An air cylinder needs the tube that its piston runs in.

- Piston: 50 mm bore size, 20 mm wide, 100 mm stroke, up to 800 mm/s, with a rubber seal and a PTFE guide ring.
- End caps: a flat face closes each end of the tube. The piston stops 9 mm inside either face. A 49.9 mm spigot enters the bore, with an O-ring groove that starts 1.6 mm from the face.
- Four tie rods squeeze the tube between the caps with 16.7 kN in all. Nothing may reach beyond 30 mm from the axis, where they pass.
- Magnetic switches outside must sense a magnet in the piston.
- Proof pressure 15 bar; dry air, 0 to 60 °C.
- 10,000 a year.

Stroke, piston and the two 9 mm stops add up to a length of 138 mm. The magnet rules out plain steel, so I take precision-drawn 6063-T6 tube, saw and face it, then hone the bore and hard anodise it against wear.

A 2 mm wall, 54 mm outside, is enough: 15 bar gives 1.5 × 50 / (2 × 2) = 19 MPa of hoop stress. The clamping force matters more. At the chamfered ends about 189 mm² carries 16.7 kN, which is 88 MPa, roughly half of yield.

Each mouth opens at 20° a side over 1.5 mm, to 51.1 mm, so that piston seal and O-rings slide in uncut. The cone ends just before the O-ring's groove begins, so the ring seals on the full bore.

CAD program (CadQuery, mm):

```python
"""Barrel."""

import math
import cadquery as cq

BORE = 50
STROKE = 100
BARREL_D = 54
BARREL_LEAD = 1.5  # lead-in for the seals
LEAD_ANGLE = 20
FINE_EDGE = 0.3
SPIGOT_L = 8
NOSE_L = 2.5
GASKET_H = 3.5
PISTON_W = 20
BARREL_L = STROKE + PISTON_W + 2 * (SPIGOT_L - NOSE_L + GASKET_H)


def slope(length, angle=LEAD_ANGLE):
    """What a cone of that half angle gains in diameter over a length."""
    return 2 * length * math.tan(math.radians(angle))


mouth = BORE + slope(BARREL_LEAD)
barrel = (
    cq.Workplane("XZ")
    .polyline([
        (mouth / 2, 0),
        (BARREL_D / 2, 0),
        (BARREL_D / 2, BARREL_L),
        (mouth / 2, BARREL_L),
        (BORE / 2, BARREL_L - BARREL_LEAD),
        (BORE / 2, BARREL_LEAD),
    ])
    .close()
    .revolve(360, (0, 0, 0), (0, 1, 0))
    .edges(cq.selectors.RadiusNthSelector(-1))
    .chamfer(FINE_EDGE)
)

result = barrel
```
